A floor robot charges by backing against two sprung leaves in its dock. Design the plate on the robot that a leaf touches; we need 120,000 a year.

Take the underside of the robot as height zero. The upright rear rim has a radius of 157.8 mm at a height of 20 mm, from which distances inward are taken, and narrows evenly to 157.5 mm at a height of 2 mm. Below that a bevel runs in to 155.5 mm at the underside. The leaf is 10 mm wide, touches at a height of 13.6 mm and presses with 1 N. The robot may stand 4 mm to either side of it.

A post for a 2.2 mm screw ends flush with the underside, 11.8 mm inward from the rim. The lead comes down through a hole 6.2 mm inward from the rim and must reach the plate there.

The current is 1 A at 24 V. Expect dust, wet floors and several dockings a day. The plate may stand at most 1 mm proud of either surface.

The contact has to join two faces at a right angle: the underside, where screw and lead are, and the rim, where the leaf touches. A single bent strip does both. It is stamped from 0.25 mm phosphor bronze and nickel plated, so that it resists damp and keeps a clean contact face.

The width is 20 mm. The leaf needs 10 + 2 x 4 = 18 mm, which leaves 1 mm at each edge. The upright leg ends 17.2 mm above the underside, 3.6 mm above the touching point.

The inside bend radius is 1.2 mm, nearly five thicknesses, which the bronze takes without cracking. The foot runs 4 mm past the centre of its 2.4 mm screw hole and passes under the lead's opening, so the lead joins its upper face.

The section of 5 mm2 carries 1 A at 0.2 A/mm2, so heating doesn't matter. Across the curved rim its edges stand 0.61 mm proud at the top of the leg and 0.87 mm just above the bevel, within the 1 mm allowed.

CAD program (CadQuery, mm):

```python
"""Charging contact. Height zero is the foot's lower face, 0.25 below the robot's underside; +x points outward, and the rim's 157.8 radius lies at x = 1.2."""

import cadquery as cq

SMALL = dict(d=2.2, length=6.5, head=4.2, high=1.8, pilot=1.7, clear=2.4, boss=4.6)
REAR_R = 157.8
CONTACT_SCREW_R = 146.0
CONTACT_W = 20.0
CONTACT_T = 0.25
CONTACT_RADIUS = 1.2


def bent_strip(width, foot, hole, leg):
    """A contact strip: a foot along -x with its screw hole, and from x = 0 on, a bend up into a leg of the given length."""
    outer = CONTACT_RADIUS + CONTACT_T
    strip = (
        cq.Workplane("XZ")
        .moveTo(-foot, 0)
        .lineTo(0, 0)
        .tangentArcPoint((outer, outer), relative=False)
        .lineTo(outer, outer + leg)
        .lineTo(CONTACT_RADIUS, outer + leg)
        .lineTo(CONTACT_RADIUS, outer)
        .tangentArcPoint((0, CONTACT_T), relative=False)
        .lineTo(-foot, CONTACT_T)
        .close()
        .extrude(width / 2, both=True)
    )
    screw_hole = cq.Workplane("XY").center(-hole, 0).circle(SMALL["clear"] / 2).extrude(CONTACT_T)
    return strip.cut(screw_hole)


CONTACT_BEND_R = REAR_R - CONTACT_RADIUS
CONTACT = dict(width=CONTACT_W, foot=CONTACT_BEND_R - CONTACT_SCREW_R + 4, hole=CONTACT_BEND_R - CONTACT_SCREW_R, leg=16.0)

result = bent_strip(**CONTACT)
```
